Rear housing of a drone's two-camera head, which tilts between two pods. Datum: tilt axis x, line of sight z, origin between the pods.

- Pods: inner faces at x ±25. Behind the head a wall stands 23.4 mm from the axis, and cables that cross it reach in to 21.9 mm. The head must turn past both.
- On the +x side a 6.022 mm motor shaft reaches in to x 21. On the -x side a 5.024 mm hollow pin reaches in to x -21 and brings the cables. A 2 x 6 mm stop pin stands half out of the -x side at z 8.3.
- Front cover: 45 x 32 mm, meets at z 12.5; four M1.6 screws at (±18.3, ±9.6) reach 3 mm in. Its lips fit an opening of 42 x 29 mm.
- Cameras inside: 15 mm square, centred at x 8.2, to z -11, and 13 mm square, centred at x -9.3, to z -2. They give off 1.5 W.
- Low mass; outdoors.
- 4,000 a year.

Two shafts must stay pressed in, in line, and 1.5 W must get out. Plastic would creep and insulate. Milling this thin box from solid would be slow at 4,000 a year, so it is die-cast in aluminium A380 with walls from 1.5 mm up, and painted.

Round trunnions on both sides carry the shafts and end at x ±24.6, 0.4 mm from the pods. Two slides form them. The bores of 6 and 5 mm are then reamed in line, which casting alone could not hold, and have chamfered mouths. A 2 mm hole beside the smaller one takes the stop pin.

The back lies at z -17, which leaves 4.5 mm behind the longer camera for cables. A plain rear corner would turn at a radius of 23.0 mm and strike the cables on the wall behind; the bevelled edge brings that to 21.6 mm, 0.3 mm clear of them. Thickened corners hold the M1.6 threads, clear of the cameras.

The model, in FreeCAD:

```python
"""Camera shell."""

import math
import FreeCAD as App
import Part
from FreeCAD import Vector

LEAD_IN = 0.3
GM_SHAFT_D = 6
GM_HUB = 5.4
STOP_PIN_D = 2
STOP_PIN_R = 8.3
TILT_MOTOR_X = 30
CAMERA_W = 45
CAMERA_H = 32
CAMERA_SPLIT = 12.5
CAMERA_BACK = 17
CAMERA_WALL = 1.5
CAMERA_SCREW = (18.3, 9.6)
IDLER_NOSE_D = 5


def tan(degrees):
    return math.tan(math.radians(degrees))


def outline(x0, x1, y0, y1, z, blend):
    """A closed rectangle at height z whose corners are blended over a length."""
    points = [Vector(x0, y0, z), Vector(x1, y0, z), Vector(x1, y1, z), Vector(x0, y1, z)]
    corners = [[p + (q - p).normalize() * blend for q in (points[k - 1], points[(k + 1) % 4])]
               for k, p in enumerate(points)]
    edges = []
    for k, (a, b) in enumerate(corners):
        curve = Part.BezierCurve()
        curve.setPoles([a, points[k], b])
        edges.append(curve.toShape())
        edges.append(Part.LineSegment(b, corners[(k + 1) % 4][0]).toShape())
    return Part.Wire(edges)


def stack(x0, x1, y0, y1, levels, blend):
    """A solid ruled through rectangles, each with its inset and its height."""
    wires = [outline(x0 + by, x1 - by, y0 + by, y1 - by, z, blend) for by, z in levels]
    return Part.makeLoft(wires, True, True)


def post(d, start, end, draft=0.0):
    """A round post or hole of diameter d at its start, narrowing toward its end by the draft."""
    axis = end - start
    high = axis.Length
    if draft:
        return Part.makeCone(d / 2, d / 2 - high * tan(draft), high, start, axis)
    return Part.makeCylinder(d / 2, high, start, axis)


def lead_in(d, x):
    """The chamfer at the mouth of a bore that runs from x toward the middle."""
    return post(d + 2 * LEAD_IN, Vector(x, 0, 0), Vector(x - math.copysign(2 * LEAD_IN, x), 0, 0), draft=45)


CAST_DRAFT = 2
CAMERA_SCREWS = [(sx * CAMERA_SCREW[0], sy * CAMERA_SCREW[1]) for sx in (1, -1) for sy in (1, -1)]
TRUNNION_X = TILT_MOTOR_X - GM_HUB
STOP_PIN = Vector(-TRUNNION_X, 0, STOP_PIN_R)  # in the camera's frame


def camera_skin(wall=0.0):
    w, h = CAMERA_W / 2 - wall, CAMERA_H / 2 - wall
    deep = CAMERA_SPLIT + CAMERA_BACK
    lean = deep * tan(CAST_DRAFT if wall else 1)
    levels = [
        (0, CAMERA_SPLIT + (0.01 if wall else 0)),
        (lean, 3.5 - CAMERA_BACK + wall / 2),
        (lean + 1, 1 - CAMERA_BACK + wall),
        (lean + 3, wall - CAMERA_BACK),
    ]
    return stack(-w, w, -h, h, levels, 5 - wall)


def screw_post(x, y):
    """A corner post around a screw, widening toward the back and ending inside the wall."""
    x0, x1 = sorted((x - math.copysign(1.9, x), 2 * x))
    y0, y1 = sorted((y - math.copysign(1.9, y), 2 * y))
    widening = (CAMERA_SPLIT + CAMERA_BACK) * tan(CAST_DRAFT)
    corner = stack(x0, x1, y0, y1, [(0, CAMERA_SPLIT), (-widening, -CAMERA_BACK)], 1.8)
    return corner.common(camera_skin(CAMERA_WALL / 2))


def camera_shell_casting():
    trunnions = [post(23.6, Vector(side * TRUNNION_X, 0, 0), Vector(side * (CAMERA_W / 2 - 1.2), 0, 0), draft=-4)
                 for side in (1, -1)]
    shell = camera_skin().fuse(trunnions)
    shell = shell.cut(camera_skin(CAMERA_WALL))
    return shell.fuse([screw_post(x, y) for x, y in CAMERA_SCREWS]).removeSplitter()


part = camera_shell_casting()

bores = [
    post(GM_SHAFT_D, Vector(0, 0, 0), Vector(30, 0, 0)),
    post(IDLER_NOSE_D, Vector(0, 0, 0), Vector(-30, 0, 0)),
]
bores += [post(1.6, Vector(x, y, CAMERA_SPLIT), Vector(x, y, CAMERA_SPLIT - 6)) for x, y in CAMERA_SCREWS]  # M1.6
part = part.cut(bores)

part = part.cut([
    post(STOP_PIN_D, STOP_PIN, STOP_PIN + Vector(5, 0, 0)),
    lead_in(GM_SHAFT_D, TRUNNION_X),
    lead_in(IDLER_NOSE_D, -TRUNNION_X),
])

result = part.removeSplitter()
Part.show(result)
```
